Inside a gearbox, a hand-operated yoke swings a few degrees to pull a clutch apart. It needs a pivot. Depths count from the gearbox's flat top.

- The top wall is cast iron, with a 10 mm hole straight through. The hole comes out in a rounded inside corner, so the wall is 17 mm thick on one side of it and 23 mm on the other.
- The yoke's bar is 20 mm high, from 26 to 46 mm down, with an 8 mm bore.
- The yoke must swing freely and must not drop or climb.
- Side force at the yoke: about 70 N from the spring, and up to 600 N if someone forces the lever while the drive is wound up.
- The pivot goes in from above, with the yoke already in place, and oil must not escape past it.
- Gear oil inside; 120 needed each year.

The pivot can be held only in the top wall, so it is a cantilever. A stepped pin dropped in from above does the whole job: a 10.025 mm seat presses into the wall and seals the hole, and a 7.95 mm journal carries the yoke.

The thick part continues below the wall and ends at 25.8 mm, just above the yoke, where its shoulder stops the yoke from climbing. A groove near the lower end takes a retaining ring that stops it from dropping. The pin is 49 long and ends flush with the top.

At 600 N the yoke's middle pulls about 19 mm below the wall's thinner side, which makes 11.4 Nm and some 115 MPa in the 10 mm section. The journal at its shoulder sees slightly more, some 124 MPa. 42CrMo4 carries that with a wide margin. The pin is turned from bar and its seat ground for the press fit.

The part in CadQuery (millimetres):

```python
"""Yoke pin; z runs up from its lower end, which lies 49 below the gearbox's top."""

import cadquery as cq

RUN = 0.05
PIVOT_D = 8
PIVOT_SEAT_D = 10
PIVOT_LENGTH = 23.2
SEAT_LENGTH = 25.8
EDGE = 0.5
GROOVE_Z, GROOVE_WIDTH, GROOVE_D = 2, 0.9, 6

pivot = (
    cq.Workplane("XY")
    .circle((PIVOT_D - RUN) / 2)
    .extrude(PIVOT_LENGTH)
    .faces("<Z")
    .edges()
    .chamfer(EDGE)
)

seat = (
    cq.Workplane("XY", origin=(0, 0, PIVOT_LENGTH))
    .circle((PIVOT_SEAT_D + 0.025) / 2)
    .extrude(SEAT_LENGTH)
    .faces("|Z")
    .edges()
    .chamfer(EDGE)
)

groove = (
    cq.Workplane("XY", origin=(0, 0, GROOVE_Z))
    .circle(PIVOT_SEAT_D / 2)
    .circle(GROOVE_D / 2)
    .extrude(GROOVE_WIDTH)
)

result = pivot.union(seat).cut(groove)
```
